Grease from a robot joint's gear must not reach the motor behind it, and this fixed plate parts the two. Taking the gear ring's rear face as zero and counting toward the motor, the casing's bore is 70 mm and twelve M3 cap screws on a 62 mm circle, from 15°, run through plate and gear ring into the casing. The gear ring is bedded in the casing in flange sealant, so no grease passes round its front. The gear's turning cup, 51 mm across, ends level with zero. An 18 mm shaft passes through and runs in a 24 mm seal, 3 mm wide; its flange, 27 mm across, begins at 4 mm. The rotor's web turns at 5.7 mm, over the 3 mm high screw heads. Speed is 3,000 rpm. 2,000 plates are needed a year.

Axial room decides this plate. Under the screw heads the rim is 2 mm thick, so the heads end at 5 mm and clear the rotor by 0.7 mm.

The seal needs 3 mm, so the middle is thicker. It runs from 0.5 to 3.5 mm, which leaves 0.5 mm to the gear's cup in front and 0.5 mm to the shaft's flange behind. The thick part ends at 56 mm across, just inside the 5.5 mm screw heads.

An O-ring of 1 mm cord seals against the gear ring. Its groove is 54 mm inside and 0.75 mm deep, for a quarter of squeeze, and lies inside the screw circle, so that grease doesn't reach the screws.

The outside is 69.92 mm, a slip fit in the casing. The plate carries only clamping force, so 6061-T6 serves, turned from bar and drilled.

CAD program (CadQuery, mm):

```python
"""Seal plate large. z runs toward the motor; the gear ring's rear face, the brief's zero, lies at z = 54.75."""

import cadquery as cq

SLIP = 0.08
SEAL_RIM, SEAL_GAP, O_SQUEEZE, O_GROOVE = 2, 0.5, 0.25, 1.4  # the seal plate's rim, and its gap to what turns; an O-ring's squeeze and its groove's width, in cords

# Round sizes are diameters.
gear, gear_circle, gear_screws, cup = 70, 62, 12, 51
shaft_seal = (18, 24, 3)
gear_back = 54.75
plate_back = gear_back + SEAL_GAP + shaft_seal[2]
recess, step = cup + 0.6, gear_circle - 6

# The ring is laid in with grease, and hugs the inner wall.
bore, cord = 54, 1
outside, depth = bore + 2 * O_GROOVE * cord, (1 - O_SQUEEZE) * cord

front = cq.Workplane("XY", origin=(0, 0, gear_back))

plate = (
    front.circle((gear - SLIP) / 2).extrude(SEAL_RIM)
    .faces("<Z").edges().chamfer(0.3)
    .faces(">Z").workplane().circle(step / 2).extrude(plate_back - gear_back - SEAL_RIM)
    .faces(">Z").workplane().hole(shaft_seal[1])
    .faces(">Z").edges().chamfer(0.3)
)

plate = (
    plate
    .cut(front.circle(recess / 2).extrude(SEAL_GAP, combine=False))
    .cut(front.circle(outside / 2).circle(bore / 2).extrude(depth, combine=False))
    .cut(front.polarArray(gear_circle / 2, 15, 360, gear_screws).circle(3.2 / 2).extrude(SEAL_RIM, combine=False))
)

result = plate
```
